Under a cart's frame plate hangs a small base plate that seats the spring of a moving coupling pin. Four spacers hold the two plates apart; please design the spacer. At four per cart we need 1,200 a year.

The facing sides of the plates are 127 mm apart. The spacers stand at the corners of a 62 mm square round the pin's axis. Each plate has a 6.6 mm hole there, and an M6 x 12 bolt comes from outside, through 4 mm of plate above and 3 mm below.

The spring pulls on each spacer with up to 12 N. One of them also guides a slotted plate that slides 60 mm along it and presses sideways with about 16 N. A roller passes nearby, so stay within 15 mm diameter. The place is open to dust and to damp from floor washing.

Loads of 12 and 16 N hardly stress any steel rod, so thread room and a smooth guide surface decide. I use 12 mm drawn bar, which leaves 3 mm of wall round an M6 thread and 1.5 mm of air inside the space allowed for the roller.

Drawn bar is already round and smooth enough for the sliding plate, so the lathe only faces it to 127 mm, breaks the edges by 0.5 mm and taps both ends. Free-cutting 11SMnPb30 suits that work.

The threads are 12 mm deep. The bolts reach in 8 mm at the top and 9 mm at the bottom, so they clamp before they bottom out. Both ends are alike, and the spacer cannot be fitted upside down. Zinc plating protects it from damp.

The model, in build123d:

```python
"""Pillar."""

import math
from build123d import *

PITCH = {3: 0.5, 4: 0.7, 5: 0.8, 6: 1, 8: 1.25, 10: 1.5}
DECK = 228
RAIL_T = 5
UNDER_RAIL = DECK - RAIL_T
PLATE_T = 4
UNDER_MEMBER = UNDER_RAIL - PLATE_T
CONE_ANGLE = 20
PILLAR_D = 12
BASE_Z = 92


def outline(points, r=0):
    """A polygon, its corners rounded by r."""
    with BuildSketch() as sketch:
        Polygon(*points, align=None)
        if r:
            fillet(sketch.vertices(), r)
    return sketch.sketch


def holes(axis, level, points, d, depth=7):
    """Holes along an axis, reaching depth to each side of a level."""
    with Locations({"x": Plane.YZ.offset(level), "y": Plane.XZ.offset(-level), "z": Plane.XY.offset(level)}[axis]):
        with Locations(*points):
            Hole(d / 2, depth)


def tapped(axis, level, points, d, depth):
    """Blind threads, drilled three pitches deeper."""
    holes(axis, level, points, d, depth)
    holes(axis, level, points, tap_drill(d), depth + 3 * PITCH[d])


def tap_drill(d):
    return {3: 2.5, 4: 3.3, 5: 4.2, 6: 5, 8: 6.8, 10: 8.5}[d]


def turned(profile, mode=Mode.ADD):
    """Revolves a closed profile of (diameter, z) about z."""
    revolve(Plane.XZ * outline([(d / 2, z) for d, z in profile]), Axis.Z, mode=mode)


def stepped(rows, edge=0.4, cones={}):
    """The outside of a shaft of rows (diameter, from, to), with a lead-in on each step; that of a row in cones is long and flat."""
    points = []
    for k, (d, z0, z1) in enumerate(rows):
        before, after = rows[k - 1][0] if k else 0, rows[k + 1][0] if k + 1 < len(rows) else 0
        rise, run = (cones[k], cones[k] / math.tan(math.radians(CONE_ANGLE))) if k in cones else (edge, edge)
        points += [(d - 2 * rise, z0), (d, z0 + run)] if d > before else [(d, z0)]
        points += [(d, z1 - run), (d - 2 * rise, z1)] if d > after else [(d, z1)]
    return [p for k, p in enumerate(points) if not k or math.dist(p, points[k - 1]) > 0.001]


def shaft(rows, edge=0.4, cones={}):
    turned([(0, rows[0][1]), *stepped(rows, edge, cones), (0, rows[-1][2])])


PILLAR_L = UNDER_MEMBER - BASE_Z
PILLAR_THREAD = (6, 12)

with BuildPart() as pillar:
    shaft([(PILLAR_D, 0, PILLAR_L)], 0.5)
    for z in (0, PILLAR_L):
        tapped("z", z, [(0, 0)], *PILLAR_THREAD)

result = pillar.part
```
